The cover closes the vehicle side of a hub-motor wheel, turns with it and holds one of its two bearings. Put z = 0 at the tyre's middle, positive away from the vehicle.

The hub's open end is a flat face at z −21.5 with a bore of 113 mm and six M4 threads on a 60 mm radius. The solid tyre sits on the hub at 61 mm radius; its side is flush with that face, and the cover must keep it on. The bearing is 17 x 40 x 12 mm, from z −23 to −11; its outer ring turns with the wheel. The fixed axle beside it is 16 mm across.

Of a wheel load of 570 N this bearing takes 350 N, doubled in bumps. Standing body parts reach z −27.6 within a radius of 27 mm, and z −26.5 outside it. Inside, the stator's parts reach z −16.1 from radius 38 to 52 mm, and its sensor cable z −18.5 from radius 34 to 43 mm. Expect dust and spray. Yearly need: 120,000.

Bearing and hub must share one axis, so I die-cast the cover in A380 and turn the spigot and the bearing seat in one chucking. The spigot is 3 mm long and enters the hub's bore with 0.03 mm of radial play; it centres the cover and makes a longer path for dirt.

The disc is 3 mm thick and reaches a radius of 66.5 mm, so it overlaps the tyre's side by 5.5 mm and keeps it on. Its outer face at z −24.5 stays 2 mm clear of the body. Six countersunk M4 screws lie flush in the turning face.

A boss round the bearing stands mostly inward, where there is room beside the stator. The seat is 0.02 mm under the bearing's 40 mm, a press fit, because the outer ring turns under the load and would creep in a loose one. A lip with a 30 mm opening stops the outer ring and clears the axle.

The part in CadQuery (millimetres):

```python
"""Motor cover. Closes the hub, keeps the tyre on and carries the inner bearing."""

import cadquery as cq

BEAD_HALF = 21.5
RIM_FLANGE_R = 66.5
COVER_SCREW_R = 60
COVER_SCREWS = 6
COVER_T = 3
RING_R = (53.3, 56.5)
INNER_BEARING, INNER_BEARING_Z = (17, 40, 12), -23  # 6203
SEAT_PRESS = 0.02  # N7 seats, as the outer rings turn under the load

COVER_Z = -BEAD_HALF - COVER_T
SPIGOT_R, SPIGOT_L = RING_R[1] - 0.03, 3
CSK_D = 9  # ISO 10642 M4

seat, z0, z1 = (INNER_BEARING[1] - SEAT_PRESS) / 2, INNER_BEARING_Z, INNER_BEARING_Z + INNER_BEARING[2]
under = -BEAD_HALF

part = (
    cq.Workplane("XZ")
    .polyline([
        (15, z0 - 3), (23, z0 - 3), (27, COVER_Z), (RIM_FLANGE_R - 1, COVER_Z), (RIM_FLANGE_R, COVER_Z + 1),
        (RIM_FLANGE_R, under), (SPIGOT_R, under), (SPIGOT_R, under + SPIGOT_L - 0.5),
        (SPIGOT_R - 0.5, under + SPIGOT_L), (53.6, under + SPIGOT_L), (53.2, under), (24, under), (23.5, z1),
        (seat + 0.5, z1), (seat, z1 - 0.5), (seat, z0), (15, z0),
    ])
    .close()
    .revolve(360, (0, 0), (0, 1))
)
part = part.edges("%CIRCLE").filter(lambda e: round(e.radius(), 3) == 53.2).fillet(0.8)
part = part.edges("%CIRCLE").filter(lambda e: round(e.radius(), 3) in (23.5, 24)).fillet(1.5)

outside = cq.Workplane(cq.Plane(origin=(0, 0, COVER_Z), xDir=(1, 0, 0), normal=(0, 0, -1)))
part = (
    part.copyWorkplane(outside)
    .polarArray(COVER_SCREW_R, 30, 360, COVER_SCREWS)
    .cskHole(4.5, CSK_D, 90, COVER_T)
)

result = part
```
